Two of these hold the limit switches of a robot's lift, one near each end of the travel, on the column's side wall.
- Datum: the wall's outer face.
- The switch is an M12 x 1 inductive barrel, 50 mm long. It lies level, along the wall, with its axis 25 mm out from it.
- A steel block on the carriage passes 2 mm in front of the switch. The switch must be adjustable along its axis to set that gap.
- The bracket's front face is 18 mm behind the switch's face.
- A lock nut, 17 mm across flats, goes on behind.
- Load: only the switch's weight and a fitter's spanner. Dusty, damp air.
- Yearly need: 120.

A flat tab that stands square on the wall is enough, because the load is a spanner's twist. It is laser-cut from 8 mm S235 and tapped M12 x 1, so the switch screws through it to set the gap and the nut locks it. Eight millimetres give eight full turns of thread.

The tab is 32 mm wide and reaches 41 mm out, which leaves 16 mm round the switch's axis on three sides. The nut measures 19.6 mm over its corners, so it seats fully. The two outer corners are rounded to 8 mm. The straight inner edge gives a 32 mm weld on the wall.

CAD program (build123d, mm):

```python
"""Switch bracket."""

from build123d import *

SWITCH_BRACKET_T = 8
ABSORBER_AT = (70, 25)


def across(axis, level=0):
    """Sketch plane square to an axis; its coordinates are the two other axes in order. On "Y" it extrudes toward -y."""
    return {"X": Plane.YZ.offset(level), "Y": Plane.XZ.offset(-level), "Z": Plane.XY.offset(level)}[axis]


def spot(axis, point, level):
    u, v = point
    return {"X": (level, u, v), "Y": (u, level, v), "Z": (u, v, level)}[axis]


def boss(d, span, points=((0, 0),), axis="Z", mode=Mode.ADD):
    with Locations(*(spot(axis, p, sum(span) / 2) for p in points)):
        Cylinder(d / 2, abs(span[1] - span[0]), rotation={"X": (0, 90, 0), "Y": (90, 0, 0), "Z": (0, 0, 0)}[axis], mode=mode)


def holes(d, span, points=((0, 0),), axis="Z"):
    boss(d, span, points, axis, Mode.SUBTRACT)


def outline(*corners):
    """A face through corners (u, v) or (u, v, radius)."""
    if sum(a[0] * b[1] - a[1] * b[0] for a, b in zip(corners, corners[1:] + corners[:1])) < 0:
        corners = corners[::-1]
    face = Face(Wire.make_polygon([c[:2] for c in corners]))
    for u, v, radius in (c for c in corners if len(c) == 3):
        face = face.fillet_2d(radius, [face.vertices().sort_by_distance((u, v, 0))[0]])
    return face


def prism(face, span, axis="Z", mode=Mode.ADD):
    extrude(across(axis, span[0]) * face, amount=span[1] - span[0], dir=spot(axis, (0, 0), 1), mode=mode)


with BuildPart() as bracket:
    out = ABSORBER_AT[1] + 16
    prism(outline((0, -16), (out, -16, 8), (out, 16, 8), (0, 16)), (0, SWITCH_BRACKET_T), "X")
    holes(12, (0, SWITCH_BRACKET_T), [(ABSORBER_AT[1], 0)], "X")

result = bracket.part
```
